- Job: left half of the floor over a driverless truck's wheel bay. It ties skirt, walls and webs together, and carries a castor and a safety scanner.
- Datum: x left from the centreline, y back from the hood's front, in mm.
- Skirt below: outside at y = -5 and x = 420, corner radius 110. Side wall above: x = 394 to 400. Back wall: y = 415.
- Lift webs: front edges at y = 285. The outer one's outside is at x = 322, and the linkage moves inboard of it.
- Drive unit: enters from below and turns about (0, 200), needing radius 175. Its motor, 130 wide, draws out forward along the centreline.
- Castor guides, 28 diameter: (207, 51) and (303, 147). Worst push up: 2.9 kN on the two together.
- Scanner: hangs on M8 studs at (327, 17), (299, 45), (384, 102).
- Leads with 24 mm grommets: (338, 77) and (130, 40).
- Indoors; neighbours are weldable steel; 200 a year.

The neighbours stand on the shelf, hang from it or butt against its edges, so a flat plate does the job. I laser-cut it from S235, which welds to its neighbours.

It is 8 mm thick, so the M8 scanner studs get a full diameter of thread in the plate itself and need no welded nuts.

The drive unit sets the inner edge: an arc of radius 185 about the steering axis leaves 10 mm round it. Ahead of that, the edge stops at x = 70, so the 130 mm motor passes with 5 mm to spare. That way splits the floor at the centreline, which is why this is a half.

At the back, a notch from x = 322.2 inward and y = 285 rearward leaves the lift linkage free and lets the plate butt against the webs. The guide holes are 28.4, a loose fit, since a weld holds the guides. The cut edges are broken by 0.3 for the fitter's hands.

CAD program (build123d, mm):

```python
"""Left shelf. Here x runs to the right of the centreline, so this half lies at negative x; z = 0 is its underside."""

import math
from build123d import *

SUB = Mode.SUBTRACT
SIDES = (-1, 1)
EDGE_BREAK = 0.3  # on their cut edges, where a hand meets them


def sin(a):
    return math.sin(math.radians(a))


def cos(a):
    return math.cos(math.radians(a))


def polar(r, a, centre=(0, 0)):
    return centre[0] + r * cos(a), centre[1] + r * sin(a)


def both(x):
    return -x, x


def by_scanner(s, across, out):
    """A point in plan, from the axis of the scanner on that side, which faces out of its corner."""
    return polar(out, s * SCANNER_TURN - 90, polar(across, s * SCANNER_TURN, (s * SCANNER_AT[0], SCANNER_AT[1])))


BACK_Y = 420
BACK_T = 5
WALL_Y = BACK_Y - BACK_T
SKIRT_HALF = 420
SKIRT_Y = -5
SKIRT_R = 110
SHELF_T = 8
SWING_R = 185
SCANNER_AT = (352, 63)
SCANNER_TURN = 45
SCANNER_STUDS = [(50, 15), (50, -25), (-50, -5)]
SCANNER_LEAD = (0, -20)
SHELF_WAYS, WAY_D = [by_scanner(s, *SCANNER_LEAD) for s in SIDES] + [(-130, 40)], 24
SHELF_STUDS = [by_scanner(s, *at) for s in SIDES for at in SCANNER_STUDS]
MOTOR_WAY = (70, 238)
WEB_Y = 285
REAMER_WAY = 28  # the line reamer's bar passes through skirt and sides to the lift's pivots
FORK_X = 250
RIB_T = 8
RIB_IN = 64
RIB_OUT = RIB_IN + RIB_T
STEER_Y = 200
CASTOR_AT = (255, 99)
CASTOR_TURN = 45
GUIDE_X = 68
GUIDE_D = 28
GUIDES = [polar(x, s * CASTOR_TURN, (s * CASTOR_AT[0], CASTOR_AT[1])) for s in SIDES for x in both(GUIDE_X)]


def outline(*corners):
    """A face through corners (x, y), or (x, y, radius) where they are rounded."""
    points, runs = [Vector(*c[:2]) for c in corners], []
    for k, (p, c) in enumerate(zip(points, corners)):
        if len(c) < 3 or not c[2]:
            runs.append((p, None, p))
            continue
        u, v = (points[k - 1] - p).normalized(), (points[(k + 1) % len(points)] - p).normalized()
        half = math.acos(u.dot(v)) / 2
        runs.append((p + u * (c[2] / math.tan(half)), p + (u + v).normalized() * (c[2] / math.sin(half) - c[2]), p + v * (c[2] / math.tan(half))))
    edges = []
    for (a, mid, b), after in zip(runs, runs[1:] + runs[:1]):
        if mid is not None:
            edges.append(Edge.make_three_point_arc(a, mid, b))
        if (after[0] - b).length > 1e-6:
            edges.append(Edge.make_line(b, after[0]))
    face = Face(Wire(edges))
    return face if face.normal_at().Z > 0 else -face


def holes(d, *at):
    """Round holes in the open sketch."""
    with Locations(*at):
        Circle(d / 2, mode=SUB)


def break_edges(plate, t):
    """Breaks the cut edges on both faces of the open plate, t thick, as the deburring brush leaves them. Holes for screws, pins and plugs stay square."""
    sides = {}
    for face in plate.faces():
        for edge in face.edges():
            sides.setdefault(edge, []).append(face.normal_at(edge @ 0.5))
    square = [edge for edge, normals in sides.items() if abs(normals[0].dot(normals[-1])) < 0.1]
    chamfer([edge for edge in square if (edge.radius > REAMER_WAY / 2 + 1 if edge.is_closed else abs(edge.length - t) > 0.01)], EDGE_BREAK)


brushed = True
k = 0
brushed = brushed

s, bay = SIDES[k], FORK_X + RIB_OUT + 0.2
corners = (MOTOR_WAY[0], SKIRT_Y), (SKIRT_HALF, SKIRT_Y, SKIRT_R), (SKIRT_HALF, WALL_Y), (bay, WALL_Y), (bay, WEB_Y), (MOTOR_WAY[0], WEB_Y)
with BuildPart() as half:
    with BuildSketch():
        add(outline(*[(s * x, *rest) for x, *rest in corners]))
        holes(2 * SWING_R, (0, STEER_Y))
        holes(GUIDE_D + 0.4, *GUIDES)
        holes(WAY_D, *SHELF_WAYS)
        holes(8, *SHELF_STUDS)
    extrude(amount=SHELF_T)
    if brushed:
        break_edges(half, SHELF_T)

result = half.part
```
